This part joins a robot's turning reducer to the turret above it. Heights are from the reducer's output face, upward.

- Reducer output: 160 mm across, nine M10 threads on a 128 circle (every 40° from 20°), an 8 mm pin at radius 64, at 0°. Three 18 mm grease bores at radius 44 must stay open to the gear room above. The fixed case, 188 across, ends at −4.
- Turret: face at +20 with a 220 mm bore, 6 mm deep. Ten M6 threads on a 253 circle, every 30° from 15° to 285°, and an 8 mm pin on that circle at 90°.
- A stop dog hangs below, its top at +6, on two M8 screws (157.5° and 202.5°) and two 8 mm pins (174° and 186°), all at radius 124. A crash puts 30 kN on its tooth.
- A fixed stop finger begins at radius 139.
- The base below has a 4 mm zero notch at radius 133, at 325°. At zero, one gauge blade must enter it and a like notch in this part's rim.

The drive twists it with 1,225 N m, a crash tilts it with 9,400 N m for a moment, and it must keep grease in. 300 a year.

Everything above the reducer hangs on this ring, so I choose ductile iron: stiff, and good for threads. A plain disc without a core suits sand casting, and it is turned all over so that both seats run true.

The web on the reducer is 16 mm thick, the outer disc 14 mm. A 3 mm lip centres on the 160 output and still clears the fixed case by 1 mm. On top, a 5 mm spigot enters the turret's 220 bore. The outside is 270 mm, 4 mm short of the stop finger.

In a crash, tilt would pull an M6 of an even ring with about 4 × 9,400 / (10 × 0.253) = 15 kN, its whole preload. But these ten leave a 90° gap. When the 0° side lifts, the screw at 15° stands 0.143 m from the group's own axis, and the squares of all ten distances add up to 0.0686 m², so it gets 9,400 × 0.143 / 0.0686 = 20 kN. That is 5 kN too much: as drawn, the joint opens there. Before it is made, two more M6 must go in at 0° and 300°, here and in the turret, which brings the pull down to 13 kN. That is still close to the preload, so it is to be tested.

The 88 mm bore lays the three grease ways half open. An O-ring groove in each joint face keeps the grease in. The reducer's pin stands in a short radial slot, so it only sets the angle and does not fight the lip. The dog's pin holes are reamed together with the dog, so both pins share the blow.

The part in FreeCAD (millimetres):

```python
"""Turret flange. Here z = 0 is the underside of the robot's feet, so the reducer's output face lies at z = 202."""

import math

import FreeCAD as App
import Part
from FreeCAD import Vector


def polar(r, angle):
    return r * math.cos(math.radians(angle)), r * math.sin(math.radians(angle))


def ring(pcd, count):
    """Points on a bolt circle; they straddle the x axis."""
    return [polar(pcd / 2, 180 / count + k * 360 / count) for k in range(count)]


def spigot_r(bore, play):
    """The radius of a spigot that slides into a bore."""
    return (bore - play) / 2


FIT, PRESS, LEAD_IN = 0.04, 0.02, 0.8  # play of a small spigot, interference of a bearing, chamfer of a bore
TURNED_PLAY = 0.04
CLEAR = {3: 3.4, 4: 4.5, 5: 5.5, 6: 6.6, 8: 9, 10: 11, 12: 13.5, 16: 18}
GROOVE_W = 4
GROOVE_H = 2.3
DOWEL_D = 8
DOWEL_HOLE = 11
SLOT_W, SLOT_RUN = DOWEL_D + PRESS, 2  # beside a close spigot such a pin stands in a radial slot, so that it only clocks
NOTCH_W, NOTCH_RUN = 4, 12  # an axis is at zero when one gauge blade enters the notches on both sides of it
J1_GEAR_FLANGE_T = 16
J1_GEAR_OUT_D, J1_GEAR_OUT_H = 160, 48
J1_GEAR_OUT_PCD, J1_GEAR_OUT_SCREWS, J1_GEAR_OUT_THREAD = 128, 9, 10
OUTPUT_DOWEL_R = 64
BASE_H = 170
MARK_ANGLE = -35
MARK_R = 133
J1_SEAT_Z = BASE_H - J1_GEAR_FLANGE_T
J1_OUT_Z = J1_SEAT_Z + J1_GEAR_OUT_H
DISC_R, DISC_Z0, DISC_FLOOR_Z, DISC_NECK_R, DISC_SPIGOT_D, DISC_SEAL_R, DISC_SCREW_R = 135, 208, 218, 88, 220, 115, 126.5
DISC_BORE = 88  # it lays the reducer's crank bores open to the gear room
DOG_R0 = 112
DOG_R1 = 136
DRUM_Z0 = 222
GEAR_ROOM_R = 107
CARRIER_SEAL_R = 75


def broken(outline, edge):
    """The half section (r, z) of a turned piece, listed counter-clockwise, with its square outer corners chamfered."""
    points = []
    for before, here, after in zip(outline[-1:] + outline, outline, outline[1:] + outline[:1]):
        corner = Vector(here[0], here[1], 0)
        a = corner - Vector(before[0], before[1], 0)
        b = Vector(after[0], after[1], 0) - corner
        shortest = min(a.Length, b.Length)
        a.normalize()
        b.normalize()
        if a.cross(b).z > 0.99 and shortest > 2 * edge:
            start, end = corner - a * edge, corner + b * edge
            points += [(start.x, start.y), (end.x, end.y)]
        else:
            points.append(here)
    return points


def spun(outline):
    """A half section (r, z) revolved about the z axis."""
    points = [Vector(r, 0, z) for r, z in outline]
    face = Part.Face(Part.makePolygon(points + points[:1]))
    return face.revolve(Vector(0, 0, 0), Vector(0, 0, 1), 360)


def radial_slot(r0, r1, angle, width, z, depth):
    """A slot that points at the z axis; the centres of its ends lie at r0 and r1, and it rises from z."""
    w = width / 2
    outline = Part.Wire([
        Part.LineSegment(Vector(r0, -w, z), Vector(r1, -w, z)).toShape(),
        Part.Arc(Vector(r1, -w, z), Vector(r1 + w, 0, z), Vector(r1, w, z)).toShape(),
        Part.LineSegment(Vector(r1, w, z), Vector(r0, w, z)).toShape(),
        Part.Arc(Vector(r0, w, z), Vector(r0 - w, 0, z), Vector(r0, -w, z)).toShape(),
    ])
    slot = Part.Face(outline).extrude(Vector(0, 0, depth))
    return slot.rotated(Vector(0, 0, 0), Vector(0, 0, 1), angle)


def holes(at, d, z, depth):
    """Round holes that rise from z."""
    return [Part.makeCylinder(d / 2, depth, Vector(x, y, z)) for x, y in at]


def groove(r, z0, z1):
    """The groove of an O-ring in a face."""
    return spun([(r - GROOVE_W / 2, z0), (r + GROOVE_W / 2, z0), (r + GROOVE_W / 2, z1), (r - GROOVE_W / 2, z1)])


CARRIER_SEAT_R, DISC_SPIGOT_R = (J1_GEAR_OUT_D + TURNED_PLAY) / 2, spigot_r(DISC_SPIGOT_D, FIT + TURNED_PLAY)
TURRET_FLANGE = broken([
    (DISC_BORE / 2, J1_OUT_Z),
    (CARRIER_SEAT_R, J1_OUT_Z),
    (CARRIER_SEAT_R, J1_OUT_Z - 3),
    (DISC_NECK_R, J1_OUT_Z - 3),
    (DISC_NECK_R, DISC_Z0),
    (DISC_R, DISC_Z0),
    (DISC_R, DRUM_Z0),
    (DISC_SPIGOT_R, DRUM_Z0),
    (DISC_SPIGOT_R, DRUM_Z0 + 5),
    (GEAR_ROOM_R - 4, DRUM_Z0 + 5),
    (GEAR_ROOM_R - 4, DISC_FLOOR_Z),
    (DISC_BORE / 2, DISC_FLOOR_Z),
], LEAD_IN)

DISC_T = DRUM_Z0 - DISC_Z0
DOG_R = (DOG_R0 + DOG_R1) / 2
cutters = []

# Turret screws
turret_screws = [polar(DISC_SCREW_R, 15 + 30 * k) for k in range(10)]
cutters += holes(turret_screws, CLEAR[6], DISC_Z0, DISC_T)
cutters += holes(turret_screws, 11, DISC_Z0, 6.5)

# Dog screws
cutters += holes([polar(DOG_R, 180 + a) for a in (-22.5, 22.5)], 8, DISC_Z0, DISC_T)

# Dog dowels
cutters += holes([polar(DOG_R, 180 + a) for a in (-6, 6)], DOWEL_D, DISC_Z0, DOWEL_HOLE)

# Turret dowel
cutters += holes([polar(DISC_SCREW_R, 90)], DOWEL_D, DRUM_Z0 - DOWEL_HOLE, DOWEL_HOLE)

# Carrier dowel
cutters.append(radial_slot(OUTPUT_DOWEL_R - SLOT_RUN / 2, OUTPUT_DOWEL_R + SLOT_RUN / 2, 0, SLOT_W, J1_OUT_Z, DOWEL_HOLE))

# J1 zero notch
cutters.append(radial_slot(MARK_R, MARK_R + NOTCH_RUN, MARK_ANGLE, NOTCH_W, DISC_Z0, 8))

# Carrier screws
cutters += holes(ring(J1_GEAR_OUT_PCD, J1_GEAR_OUT_SCREWS), CLEAR[J1_GEAR_OUT_THREAD], J1_OUT_Z, DISC_FLOOR_Z - J1_OUT_Z)

flange = spun(TURRET_FLANGE)
flange = flange.cut([
    groove(DISC_SEAL_R, DRUM_Z0 - GROOVE_H, DRUM_Z0 + 1),
    groove(CARRIER_SEAL_R, J1_OUT_Z - 1, J1_OUT_Z + GROOVE_H),
])
flange = flange.cut(cutters)

result = flange
Part.show(result)
```
